The right side of a solvent cabinet faces an aisle. Most of it is a service door; this outer skin closes the rest, in front of the door and below it.

- Datum: the cabinet's front face and the floor.
- The frame is stainless tube 40 mm wide, flush on this side. It reaches from 0 to 1,250 back and from 100 to 2,000 up.
- The doorway begins 380 back and 295 up. The tubes beside and below it occupy 340 to 380 back and 255 to 295 up.
- The door's edges stand 4 inside the doorway and must swing free.
- A mains switch comes through at 200 back, 1,700 up. Its case is 56 square with 4 mm corners, and the skin must keep it from turning. Its front plate is 72 square.
- Exhaust suction behind the skin is at most 125 Pa.
- People pass close by, and NMP may splash it.
- 40 a year.

The area to close is an L: a tall strip before the doorway and a low one beneath it. I cut it as one piece, so no joint has to be sealed where the strips meet. It is 1.5 mm 304 stainless, laser-cut, welded to the frame and grained. NMP would strip paint, and the graining also takes the sharpness off edges that people brush past.

Every edge stops 10 mm inside the edge of its frame tube. That leaves 30 mm of lap for welding and keeps the sheet clear of the door. The whole is 1,230 x 1,880 mm; the upright strip is 360 wide and the low one 175 high.

The suction calls for no stiffening folds. The widest free span is 300 mm, between front post and door jamb, where 125 Pa bends the sheet to about 4 MPa.

The switch passes through a 58 mm square hole. One millimetre of play on each side lets the case in but not round, and its 72 mm front plate hides the gap.

CAD program (OpenSCAD, mm):

```openscad
// Right skin.

$fn = 96;

TOP = 2000;
BASE = 100;
DEPTH = 1250;
TUBE = 40;
SKIN = 1.5;
SILL = 295;
LAP = 10;  // outer skins stop this far inside the frame's edge
BOX_D = 340;
ISOLATOR_AT = [200, 1700];
ISOLATOR_CASE = 56;

module block(xs, ys) {
    translate([xs[0], ys[0]])
        square([xs[1] - xs[0], ys[1] - ys[0]]);
}

module window(w, h, r) {
    offset(r = r)
        square([w - 2 * r, h - 2 * r], center = true);
}

module right_skin() {
    linear_extrude(SKIN)
        difference() {
            union() {
                block([LAP, BOX_D + TUBE - LAP], [BASE + LAP, TOP - LAP]);
                block([LAP, DEPTH - LAP], [BASE + LAP, SILL - LAP]);
            }
            translate(ISOLATOR_AT)
                window(ISOLATOR_CASE + 2, ISOLATOR_CASE + 2, 4);
        }
}

right_skin();
```
